- Keeps gear oil out of the cable way in the middle of a robot's turning axis.
- Datum: underside of the base's iron deck, heights upward.
- Deck: bore 60 H7, from 0 to 25 mm. The sleeve is held here and must be oil-tight.
- Lower shaft seal for 60 mm: 26 to 34 mm. It stands still.
- Upper shaft seal for 60 mm: 140 to 148 mm. It turns with the column, up to 200 degrees/s and 185 degrees each way.
- Between the seals a gear with a 63 mm bore turns round the sleeve.
- Inside: a plastic cable liner, 54.8 mm across.
- A part that turns with the column limits the height to 150 mm.
- The sleeve goes in from below, through both seals.
- 200 a year.

A lip that swings to and fro on one spot wears a soft or plastic surface, so the track must be hard, round steel. I turn the sleeve from C45 tube and grind its whole outside.

Only the upper seal moves. The top 20 mm, from 129 to 149, is therefore induction hardened, and the rest stays soft. The length of 149 mm carries the upper lip and ends 1 mm below the limit.

Up to 25 mm the outside is 60.05 mm, which presses into the 60 H7 deck and needs no screws or O-ring. The sleeve goes in from below, so with this size up to its top, both seal tracks would be forced through the tight deck bore. That would score them lengthwise, and oil could creep along the scores under the lips. Above 25 mm the outside is therefore 59.95 mm, which passes the deck with 0.05 mm of play, suits both seals and leaves about 1.5 mm to the turning gear. The sharp edge of the step is stoned off, so that it doesn't shave the deck bore. A bore of 55 lets the liner slip in with 0.2 mm of play and leaves a wall of 2.5 mm.

Both ends have 0.8 mm chamfers; the upper one leads the sleeve through the seal lips.

The part in FreeCAD (millimetres):

```python
"""Seal sleeve."""

import FreeCAD as App
import Part
from FreeCAD import Vector

PLAY = 0.05  # off a shaft that slips into an H7 seat
SLEEVE_PRESS = 0.05
DECK_UNDER, DECK = 200, 225
TUBE_OD = 60
SLEEVE_BORE = 55
TUBE_TOP = 349
TUBE_LONG = TUBE_TOP - DECK_UNDER
EDGE = 0.8

# Pressed into the deck; above it the seal tracks are smaller, so that they pass the deck's bore unscored
pressed = Part.makeCylinder((TUBE_OD + SLEEVE_PRESS) / 2, DECK - DECK_UNDER)
tracks = Part.makeCylinder((TUBE_OD - PLAY) / 2, TUBE_TOP - DECK, Vector(0, 0, DECK - DECK_UNDER))
bore = Part.makeCylinder(SLEEVE_BORE / 2, TUBE_LONG + 2, Vector(0, 0, -1))
sleeve = pressed.fuse(tracks).removeSplitter().cut(bore)

# Free edges of the outside and the bore, at both ends
ends = [e for e in sleeve.Edges
        if abs(e.CenterOfMass.z) < 1e-4 or abs(e.CenterOfMass.z - TUBE_LONG) < 1e-4]
result = sleeve.makeChamfer(EDGE, ends)
Part.show(result)
```
